- First gear of a servo, fixed on the motor shaft: 30,000 rpm, 17 mN m at stall.
- Datum: z = 0 at the shaft's shoulder, 1.5 mm across.
- Shaft end: 1 mm, 2.3 mm long, with four narrow ridges that measure 1.06 mm over their crests.
- Mating wheel: 44 teeth, module 0.3, shift -0.6, 7.8 mm away, z 0.8 to 2.0; ratio 5.5:1.
- Room: a pocket 3.8 mm across, closed at z 2.7.
- It must not slip on the shaft or split when fitted, and no screw or key fits in the space.
- 1,500 a year.

The ratio and centre distance leave just 8 teeth of module 0.3. Unshifted, so few teeth would be undercut. The limit is (17 - 8) / 17 = 0.53, and a shift of 0.6 stays above it. The tips are shortened a little to keep them from getting thin, which gives 3.24 mm outside and 0.28 mm of clearance in the pocket.

A 1 mm bore leaves only 0.5 mm of steel under the roots. A case-hardened rim that thin could crack when pressed on, so the pinion is 42CrMo4, hobbed and hardened through to 42 HRC. The shaft's four ridges bite into the bore and hold it by press fit without stretching the whole rim.

The teeth see only 17 / 1.2 = 14 N. The 2.3 mm length comes from the grip, as it uses the whole shaft end, and it overlaps the wheel on both sides. The bore is chamfered where the shaft enters.

The model, in build123d:

```python
"""Motor pinion. Pressed on the motor's knurled shaft end."""

import math
from collections import namedtuple
from build123d import *

Gear = namedtuple("Gear", "module teeth shift thinning topping", defaults=[0])
PRESSURE_ANGLE, FEW_TEETH, TIP_CUT = 20, 12, 0.05  # a small pinion's tips are shortened for each tooth that it lacks, in modules
STAGES = [(Gear(module, small, shift, thinning), Gear(module, large, -shift, round(backlash - thinning, 3), topping))
          for module, small, large, shift, thinning, backlash, topping in [
              (0.3, 8, 44, 0.6, 0.02, 0.1, 0), (0.3, 15, 46, 0.5, 0.02, 0.05, 0.025),
              (0.3, 10, 51, 0.5, 0.025, 0.05, 0.025), (0.4, 15, 42, 0.4, 0.02, 0.04, 0.015)]]
(MOTOR_PINION, WHEEL_1), (PINION_1, WHEEL_2), (PINION_2, WHEEL_3), (PINION_3, OUTPUT_WHEEL) = STAGES
GEAR_EDGE = 0.1
MOTOR_SEAT = 1
MOTOR_PINION_LENGTH = 2.3


def edges_at(part, z):
    """The edges that lie in the plane at height z."""
    return part.edges().filter_by(lambda e: all(abs((e @ t).Z - z) < 1e-4 for t in (0, 0.5, 1)))


def rims(part, z, diameter):
    """The full circles of one diameter at height z."""
    return edges_at(part, z).filter_by(GeomType.CIRCLE).filter_by(lambda e: e.is_closed and abs(2 * e.radius - diameter) < 1e-4)


def tip_d(gear):
    return gear.module * (gear.teeth + 2 + 2 * gear.shift - 2 * TIP_CUT * max(0, FEW_TEETH - gear.teeth)) - 2 * gear.topping


def root_d(gear):
    return gear.module * (gear.teeth - 2.5 + 2 * gear.shift)


def half_tooth(gear, radius):
    """Half the angle of an involute tooth at a radius."""
    alpha, pitch_r = math.radians(PRESSURE_ANGLE), gear.module * gear.teeth / 2
    thickness = gear.module * (math.pi / 2 + 2 * gear.shift * math.tan(alpha)) - gear.thinning
    involute = lambda a: math.tan(a) - a
    return thickness / (2 * pitch_r) + involute(alpha) - involute(math.acos(min(1, pitch_r * math.cos(alpha) / radius)))


def teeth_outline(gear, outer=None, inner=None):
    """A spur gear's section with a tooth on +X and rounded roots; outer and inner cut it to a spline."""
    tip, root = (outer or tip_d(gear)) / 2, (inner or root_d(gear)) / 2
    base = gear.module * gear.teeth / 2 * math.cos(math.radians(PRESSURE_ANGLE))
    foot = root if inner else max(base, root + 0.55 * gear.module)
    flank, pitch = [foot, foot + 0.4 * (tip - foot), tip], 2 * math.pi / gear.teeth
    polar = lambda r, a: (r * math.cos(a), r * math.sin(a))
    half = lambda r: half_tooth(gear, r)
    with BuildSketch() as outline:
        with BuildLine():
            for middle in (k * pitch for k in range(gear.teeth)):
                for side in (-1, 1):
                    ThreePointArc(*[polar(r, middle + side * half(r)) for r in flank])
                ThreePointArc(*[polar(tip, middle + side * half(tip)) for side in (-1, 0, 1)])
                ThreePointArc(polar(foot, middle + half(foot)), polar(root, middle + pitch / 2),
                              polar(foot, middle + pitch - half(foot)))
        make_face()
    return outline.sketch


with BuildPart() as part:
    with BuildSketch():
        add(teeth_outline(MOTOR_PINION))
        Circle(MOTOR_SEAT / 2, mode=Mode.SUBTRACT)
    extrude(amount=MOTOR_PINION_LENGTH)
    chamfer(rims(part, 0, MOTOR_SEAT), GEAR_EDGE)

result = part.part
```
